A robot's torso has a front and a back cover in 3 mm ABS that meet in a long upright seam on each side. The edges are flexible. We want a piece inside, along one cover's edge, that keeps both flush when a hand presses the seam with 50 N.

Seam plane is y 0, this cover lies at y below 0, z is height from the floor. The cover's inside at the seam is at x 182 at z 330, 181 at z 440, 170 at z 540 and 162 at z 630. Away from the seam it leans inward by 3 degrees.

The other cover brings its own five teeth, each 30 mm high, starting at z 315 and every 70 mm above. They reach 9.5 mm past the seam to this side, close against the wall. The covers are pushed together along y, by feel. Two are needed per robot, 600 a year.

The other cover's teeth leave spaces 40 mm high between them, so this piece gets five teeth of its own, 30 mm high at the same 70 mm pitch. Each side then has 5 mm of play in height.

I mould it in ABS, which bonds well to the ABS cover. The strip is 3 mm thick and 350 long, from z 280 to 630, and follows the cover's inside with 0.1 mm for glue at the seam. It leans inward by 3.7 degrees to the cover's 3, so the gap grows to as much as 0.37 mm at the spine's rear edge. That takes a gap-filling glue, such as a two-part acrylic, and not a solvent.

A spine 11 mm wide runs the whole length, from 11 to 22 mm behind the seam, so the opposite teeth end 1.5 mm short of it. The teeth reach 5 mm under the other cover, then turn inward at 25 degrees for another 5 as a lead-in, since the covers are joined by feel.

If one tooth takes the whole 50 N at 5 mm, it sees 250/45 mm³ = 6 MPa, which ABS bears easily.

The model, in CadQuery:

```python
"""Left comb."""

import math
import cadquery as cq

RING = 32  # points round each section of a sculpted cover
TORSO_ROWS = [(246, 173, 141, 141, 2.9, 2.9), (272, 184, 151, 151, 2.9, 2.9), (330, 185, 153, 153, 2.9, 2.9), (440, 184, 151, 151, 2.9, 2.9),
              (540, 179, 146, 146, 2.9, 2.9), (650, 172, 140, 140, 2.9, 2.9), (750, 165, 133, 133, 2.9, 2.9), (805, 160, 128, 128, 2.9, 2.9),
              (857, 144, 114, 114, 2.8, 2.8), (882, 126, 98, 98, 2.7, 2.7), (894, 102, 78, 78, 2.5, 2.5), (898, 74, 52, 52, 2.4, 2.4)]
TORSO_WALL = 3
BOND = 0.1
SCOOP, TORSO_DRAFT = [(163, 835), (164, 650), (185, 455)], 3  # the hollow behind each arm; draft at the side seams
COMB_LOW, COMB_PITCH, COMB_TEETH, COMB_TOOTH, COMB_T, COMB_SPINE, COMB_REACH = 280, 70, 5, 30, 3, (11, 22), 5
UP = (0, 0, 1)


def sin(degrees):
    return math.sin(math.radians(degrees))


def cos(degrees):
    return math.cos(math.radians(degrees))


def tan(degrees):
    return math.tan(math.radians(degrees))


def outline(wide, up, down, n, m):
    """RING points at even steps round a full oval, from its lowest point: n and m are 2 for an ellipse, more for a squarer one."""
    turns = [math.tau * k / 1440 for k in range(1441)]
    fine = [(wide * math.copysign(abs(math.sin(t)) ** (2 / n), math.sin(t)),
             -(down if math.cos(t) > 0 else up) * math.copysign(abs(math.cos(t)) ** (2 / m), math.cos(t))) for t in turns]
    run = [0]
    for a, b in zip(fine, fine[1:]):
        run.append(run[-1] + math.dist(a, b))
    points, i = [], 0
    for k in range(RING):
        s = run[-1] * k / RING
        while run[i + 1] <= s:
            i += 1
        t = (s - run[i]) / (run[i + 1] - run[i])
        points.append(tuple(a + (b - a) * t for a, b in zip(fine[i], fine[i + 1])))
    return points


def faired(rows, count):
    """Rows at even steps, on curves that pass through the given ones and never overshoot them."""
    steps = [math.hypot(b[0] - a[0], max(abs(v - u) for u, v in zip(a[1:4], b[1:4]))) for a, b in zip(rows, rows[1:])]
    rates = [[(v - u) / h for u, v in zip(a, b)] for a, b, h in zip(rows, rows[1:], steps)]
    slopes = [rates[0], *([2 * p * q / (p + q) if p * q > 0 else 0 for p, q in zip(a, b)] for a, b in zip(rates, rates[1:])), rates[-1]]
    out = []
    for i in range(count):
        s, k = i * sum(steps) / (count - 1), 0
        while k < len(steps) - 1 and s > steps[k]:
            s, k = s - steps[k], k + 1
        t, h = s / steps[k], steps[k]
        out.append([(1 + 2 * t) * (1 - t) ** 2 * a + t * (1 - t) ** 2 * h * p + t * t * (3 - 2 * t) * b + t * t * (t - 1) * h * q
                    for a, b, p, q in zip(rows[k], rows[k + 1], slopes[k], slopes[k + 1])])
    return out


def skin(rows, inset=0.0, count=30, draft=0):
    """A smooth solid through rows (height, half width, up, down, n, m), or the same a wall's thickness further in."""
    net = [[cq.Vector(u * (1 + v * tan(draft) / r[1]), v, r[0]) for u, v in outline(*r[1:])] for r in faired(rows, count)]
    sections = []
    for i, ring in enumerate(net):
        before, after = net[max(i - 1, 0)], net[min(i + 1, len(net) - 1)]
        points = [p - (ring[(j + 1) % RING] - ring[j - 1]).cross(after[j] - before[j]).normalized() * inset for j, p in enumerate(ring)]
        if i in (0, len(net) - 1):
            level = sum(q.z for q in points) / RING
            points = [cq.Vector(p.x, p.y, level) for p in points]
        edge = cq.Edge.makeSpline(points, periodic=True, parameters=list(range(RING + 1)))
        sections.append(cq.Wire.assembleEdges([edge]))
    return cq.Solid.makeLoft(sections)


def torso_body(inset=0):
    """The torso, with the scoop behind the left arm as its front half has it."""
    arc = cq.Edge.makeThreePointArc(*[cq.Vector(x, z, 0) for x, z in SCOOP])
    x, z, _ = arc.arcCenter().toTuple()
    across = cq.Plane(origin=(x, 0, z), xDir=UP, normal=(sin(TORSO_DRAFT), cos(TORSO_DRAFT), 0))
    scoop = cq.Workplane(across).cylinder(900, arc.radius() + inset)
    return cq.Workplane(obj=skin(TORSO_ROWS, inset, count=44, draft=TORSO_DRAFT)).cut(scoop)


def inward(angle, y):
    return cq.Vector(-sin(angle), y * cos(angle), 0)


length, (gap, spine) = COMB_TEETH * COMB_PITCH, COMB_SPINE

# The inside of the torso along its seam, less the glue
inside = torso_body(TORSO_WALL + BOND).val()
sheet = cq.Face.makeFromWires(cq.Workplane("XZ", origin=(150, 0, COMB_LOW + length / 2)).rect(100, length).val())
band = sheet.intersect(inside).cut(inside.moved(cq.Location(cq.Vector(-COMB_T, 0, 0)))).Faces()[0]

reach = inward(TORSO_DRAFT + 1.5, 1)
tips = band.moved(cq.Location(reach * COMB_REACH))

first = COMB_LOW + COMB_TOOTH
gaps = (
    cq.Workplane("XY")
    .pushPoints([(170, -gap, first + k * COMB_PITCH) for k in range(COMB_TEETH)])
    .box(60, 30, COMB_PITCH - COMB_TOOTH, centered=(True, False, False))
)

result = (
    cq.Workplane(obj=cq.Solid.extrudeLinear(band, inward(TORSO_DRAFT + 0.7, -1) * spine))
    .union(cq.Workplane(obj=cq.Solid.extrudeLinear(band, reach * COMB_REACH)))
    .union(cq.Workplane(obj=cq.Solid.extrudeLinear(tips, inward(25, 1) * COMB_REACH)))  # lead-in
    .cut(gaps)
)
```
